At the tail of a caliper's beam, two M1.6 countersunk screws pull a tapped stop plate against the beam's back, and this piece seats their 3 mm, 90 degree heads on the front. Taking the beam's middle line and front face as datum, the screws stand 4.6 mm either side of the middle, on a line 4.8 mm from the beam's end; both pass through 1.8 mm holes in a delicate scale, which lies in a recess 13 mm wide and 0.8 mm deep, its surface 0.05 mm below the face. The moving head's cover passes over the piece's edge at full stroke with a pocket 14.6 mm wide and 1.3 mm high, hands and oil touch it daily, and the yearly need is 100,000.

The screws must clamp on steel and not on the scale. A plate 14 mm long spans the 13 mm recess and rests on 0.5 mm of beam at each side, and the scale stays 0.05 mm below it.

A plate held up only at its ends would not keep that gap: at a light 0.05 N·m each screw pulls with about 150 N, 1.9 mm inside the recess's edge, which puts 285 N·mm on a section of 0.73 mm³, or 390 MPa where annealed 304 yields near 210 MPa, and even a plate that stayed elastic would bow 0.08 mm, onto the scale. So the plate has a collar under each screw, in one piece with it, 2.6 mm across, 1.8 mm in the bore and 0.8 mm high. The collars stand on the recess's floor and carry the pull straight down, at 54 MPa (150 N on 2.8 mm²). I hold their height between 0.80 and 0.83 mm: one that ends 0.02 mm above the floor lets the plate's middle bow 0.04 mm, most of the gap, while a taller one only lifts the plate by 0.03 mm. I ask the scale's designer to open its two holes from 1.8 to 2.8 mm, through the label and the tape under the scale as well, so that the collars reach steel.

I make it of 304 stainless, which needs no plating against sweat. It is blanked from 1.8 mm sheet, milled down to 1 mm round the collars, then drilled and countersunk in a jig and tumbled. The milling adds cost, but loose collars would be 200,000 small rings a year to place by hand. One millimetre passes under the cover's 1.3 mm pocket and holds a countersink 0.9 mm deep. That countersink opens to 3.6 mm, which brings the 3 mm heads just below the surface.

The plate is 4.4 mm wide, so it closes round the countersinks and stays clear of the beam's end. Its corners have 1 mm radii and its upper rim 0.3 mm, because fingers pass over it.

CAD program (OpenSCAD, mm):

```openscad
// Front stop plate.

$fn = 96;

STOP_W = 4.4;
STOP_L = 14;
STOP_T = 1;
STOP_R = 1;
STOP_EDGE_R = 0.3;
STOP_SCREW_YS = [-4.6, 4.6];
STOP_HOLE = 1.8;
STOP_SINK = 3.6;
STOP_COLLAR_D = 2.6;
STOP_COLLAR_H = 0.8;  // the recess's depth; the collars carry the screws' pull past the scale

eps = 0.01;

// Round post with a filleted top edge
module corner() {
    rotate_extrude()
        polygon(concat(
            [[0, 0], [STOP_R, 0]],
            [for (a = [0 : 3.75 : 90])
                [STOP_R - STOP_EDGE_R + STOP_EDGE_R * cos(a),
                 STOP_T - STOP_EDGE_R + STOP_EDGE_R * sin(a)]],
            [[0, STOP_T]]
        ));
}

module plate() {
    hull()
        for (x = [-1, 1], y = [-1, 1])
            translate([x * (STOP_W / 2 - STOP_R), y * (STOP_L / 2 - STOP_R), 0])
                corner();
}

module collar() {
    translate([0, 0, -STOP_COLLAR_H])
        cylinder(d = STOP_COLLAR_D, h = STOP_COLLAR_H + STOP_T / 2);
}

// Through hole with a 90 degree countersink
module screw_hole() {
    translate([0, 0, -STOP_COLLAR_H - eps])
        cylinder(d = STOP_HOLE, h = STOP_COLLAR_H + STOP_T + 2 * eps);
    translate([0, 0, STOP_T - STOP_SINK / 2])
        cylinder(r1 = 0, r2 = STOP_SINK / 2 + eps, h = STOP_SINK / 2 + eps);
}

difference() {
    union() {
        plate();
        for (y = STOP_SCREW_YS)
            translate([0, y, 0]) collar();
    }
    for (y = STOP_SCREW_YS)
        translate([0, y, 0]) screw_hole();
}
```
